Above the uppermost door opening of a vacuum oven, the front of the body needs a closing strip. It fits between two upright panel edges 910 mm apart, and reaches from the top of the opening to the underside of the roof sheet.

Heights are from the middle of the frame's cross rail behind it, and depths from the body's front face. The opening's top is at -52.9 mm and the roof's underside at 58.5 mm. The rail is 38.1 mm high, its front face lies 1.52 mm deep, and it has M5 threads at its mid-height, in the oven's middle and 400 mm to either side. They are made after the frame is welded and may be 0.8 mm out. The oven runs on 380 V, and the strip is earthed through its screws.

A rubber seal's 26 mm deep sleeve is glued under the strip along the opening's top. The chamber's insulation begins 42 mm behind the front. The closed door stays 10 mm in front. 150 a year.

The strip closes a gap 111.4 mm high and gives the seal its upper seat. I make it of 1.52 mm DC01 sheet, laser-cut, folded once and powder-coated.

The lower edge is folded back by 30 mm. The seal's 26 mm sleeve is glued to the underside of that return, which supports it over 22.5 mm, all but the front 3.5 mm, where the bend curves away. The fold also stiffens the long free edge, and it ends 12 mm short of the insulation. The upper edge stays plain, because it only meets the roof sheet.

The length is 909 mm, which leaves 0.5 mm at each end between the panel edges.

Three 6.6 mm holes take the M5 screws into the rail. They are wider than a normal clearance hole, so that the strip can be set to the opening although the threads in the welded frame may be 0.8 mm out. The seats under the screw heads are masked from the powder, because the strip is earthed through them.

The part in CadQuery (millimetres):

```python
"""Top fascia."""

import cadquery as cq

SKIN = 1.52
WALL = 3.04
BEND_R = 2
SEAM = 0.5
TUBE = 38.1
DEEP_TUBE = 63.5
LOOSE = {5: 6.6, 6: 8}  # where a panel's screws go into the welded frame, whose holes are drilled after welding
BASE_Z = 120
TOP_Z = 1830
TIERS, PITCH = range(3), 560
MOUTH_X, MOUTH_Z, MOUTH_RETURN = 455, 195, 30  # half width and half height of a door opening, and depth of the folded return
SILL_T = 9.525
FRAME_TOP = TOP_Z - SKIN
FRAME_Z = BASE_Z + SILL_T
BEARER_Z = [FRAME_Z + DEEP_TUBE / 2 + i * PITCH for i in TIERS]
FRONT_RAIL_Z = [FRAME_Z + TUBE / 2 + i * PITCH for i in TIERS] + [1770]
FASCIA_SCREW_X = (-400, 0, 400)
ROOM_H = 300
LINER_Z = ROOM_H / 2 + WALL
RIB_H = 40
PAD_T = 16
CHAMBER_Z = [z + DEEP_TUBE / 2 + PAD_T + RIB_H + LINER_Z for z in BEARER_Z]

rail = 3
low = CHAMBER_Z[2] + MOUTH_Z
high = FRAME_TOP

low, high = low - FRONT_RAIL_Z[rail], high - FRONT_RAIL_Z[rail]
bend = BEND_R + SKIN  # outer radius

panel = (
    cq.Workplane("YZ")
    .moveTo(0, high)
    .lineTo(0, low + bend)
    .tangentArcPoint((bend, low), relative=False)
    .lineTo(MOUTH_RETURN, low)
    .lineTo(MOUTH_RETURN, low + SKIN)
    .lineTo(bend, low + SKIN)
    .tangentArcPoint((SKIN, low + bend), relative=False)
    .lineTo(SKIN, high)
    .close()
    .extrude(MOUTH_X - SEAM, both=True)
)

screw_holes = (
    cq.Workplane("XZ")
    .pushPoints([(x, 0) for x in FASCIA_SCREW_X])
    .circle(LOOSE[5] / 2)
    .extrude(-SKIN)
)

result = panel.cut(screw_holes)
```
